Four of these carry a dining table in the French style of about 1850; that makes 240 a year. Heights are from the floor, on the leg's axis.

Above, the leg meets the frame's flat underside at 626 mm, which reaches 35 mm outward of the axis. A stock M10 × 120 hanger bolt on the axis joins them: 39 mm stands out into a tapped plate, the rest is in the leg. The customer screws the leg in and out by hand.

Below, it plugs into a brass cup caster. The socket tapers from 24 mm diameter at height 35 to 35 mm at height 67, with two 3 × 12 screws at height 51 on opposite sides.

A hanging leaf passes 50 mm from the axis, down to height 471. The foot may meet a door sill with 200 N sideways, and up to 885 N comes straight down. It will be looked at closely.

The side load governs. At the frame, 200 N × 0.626 m = 125 Nm has to pass from wood to bolt, so the head is a flat-ended drum 77 mm in diameter. Its rim pushes on the frame while the bolt pulls, and its width also gives a hand enough grip to tighten it. At 38.5 mm radius it clears the leaf.

Period style suggests turning, so the leg is walnut with its grain along the axis. The drum is turned first, then holds the leg for the rest. Six 75 mm bobbins at 36 mm pitch stand between balls and rings, with 47 mm necks.

The most stressed neck is 50 mm thick at height 546: 109 Nm gives about 9 MPa. The thinnest, 36 mm near the foot, sees only 5 MPa.

The spigot copies the caster's taper. The bolt's pilot hole is 7 mm in diameter and 82 mm deep.

The model, in FreeCAD:

```python
"""Leg. Origin: on the floor under the leg. The spigot fits the caster's socket."""

from math import asin, atan2, cos, pi, sin
import FreeCAD as App
import Part
from FreeCAD import Vector

HEIGHT, TOP_T = 750, 24
UNDER = HEIGHT - TOP_T
APRON_H = 100
FRAME_Z = UNDER - APRON_H
BOBBINS, BOBBIN_Z, BOBBIN_PITCH, BOBBIN_D, BOBBIN_R = 6, 234, 36, 75, 7
NECK_D, NECK_R, NECK_OFFSET, DRUM_D = 47, 3.5, 14.5, 77
BOLT_D = 10
BOLT_L = 120
BOLT_OUT = 39
CUP_Z = 32
CUP_H = 35
CUP_FLOOR = 3
SOCKET_D = (24, 35)
SOCKET_Z = (CUP_Z + CUP_FLOOR, CUP_Z + CUP_H)
CUP_SCREW_Z, CUP_SCREW_R = 51, 16.5
CUP_SCREW = (3, 12)
PILOT = {3: 2.1, 4: 2.8, 5: 3.5, 10: 7}
TURNING = [
    (SOCKET_Z[0], SOCKET_D[0], 0), (SOCKET_Z[1], SOCKET_D[1], 0), (72, 37, -6),
    (86, 74, 5.5), (93, 65, -1.5), (95, 65, 0.5), (109, 36, -12), (128, 39, -16),  # foot
    (170, 76, 37), (203, 45, -2), (208, 55, 2), (215.5, 44, -4),  # lower ball and collar
    *[row for i in range(BOBBINS) for z in [BOBBIN_Z + i * BOBBIN_PITCH]
      for row in ((z - NECK_OFFSET, NECK_D, -NECK_R), (z, BOBBIN_D, BOBBIN_R), (z + NECK_OFFSET, NECK_D, -NECK_R))],
    (436, 49, -5), (444.5, 64, 2), (449.5, 51, -2), (479, 77, 35), (515, 55, -14), (523, 56, -1.5),  # collar and upper ball
    (528, 77, 2), (534, 67, -1.5), (536, 66, 0.5), (546, 50, -7),  # lower ring
    (560, 77, 3.5), (565.5, 65, -1.5), (568, 64, 0.5), (576, 51, -6),  # upper ring
    (584, 62, 0.5), (586, 62.5, -1.5), (592, DRUM_D, 4), (FRAME_Z, DRUM_D, 0)]  # drum


def pilot_depth(screw, through):
    """A pilot hole ends 1 beyond the tip of a screw that has passed through so much."""
    return screw[1] - through + 1


def pilot(at, normal, screw, through):
    return Part.makeCylinder(PILOT[screw[0]] / 2, pilot_depth(screw, through), at, normal * -1)


def turned_line():
    """The leg's outline in the XZ plane: the beads and coves of TURNING, joined by their common tangents."""
    circles = [(Vector(d / 2 - r, 0, z), r) for z, d, r in TURNING]
    flanks = []
    for (a, ra), (b, rb) in zip(circles, circles[1:]):
        lean = atan2((b - a).z, (b - a).x) - asin((rb - ra) / (b - a).Length) - pi / 2
        normal = Vector(cos(lean), 0, sin(lean))
        flanks.append((a + normal * ra, b + normal * rb))
    start, last = flanks[0]
    edges = [Part.LineSegment(start, last).toShape()]
    for (center, r), (start, end) in zip(circles[1:], flanks[1:]):
        if (start - last).Length > 0.001:
            out = (last - center) + (start - center)
            middle = center + out * (abs(r) / out.Length)
            edges.append(Part.Arc(last, middle, start).toShape())
        edges.append(Part.LineSegment(start, end).toShape())
        last = end
    return edges


def cup_screw_places():
    return [(Vector(side * CUP_SCREW_R, 0, CUP_SCREW_Z), Vector(side, 0, 0)) for side in (-1, 1)]


outline = turned_line()
closing = Part.makePolygon([
    Vector(DRUM_D / 2, 0, FRAME_Z),
    Vector(0, 0, FRAME_Z),
    Vector(0, 0, SOCKET_Z[0]),
    Vector(SOCKET_D[0] / 2, 0, SOCKET_Z[0]),
])
profile = Part.Face(Part.Wire(outline + closing.Edges))
leg = profile.revolve(Vector(0, 0, 0), Vector(0, 0, 1), 360)
leg = leg.cut(pilot(Vector(0, 0, FRAME_Z), Vector(0, 0, 1), (BOLT_D, BOLT_L), BOLT_OUT))
for at, normal in cup_screw_places():
    leg = leg.cut(pilot(at, normal, CUP_SCREW, 0))

result = leg
Part.show(result)
```
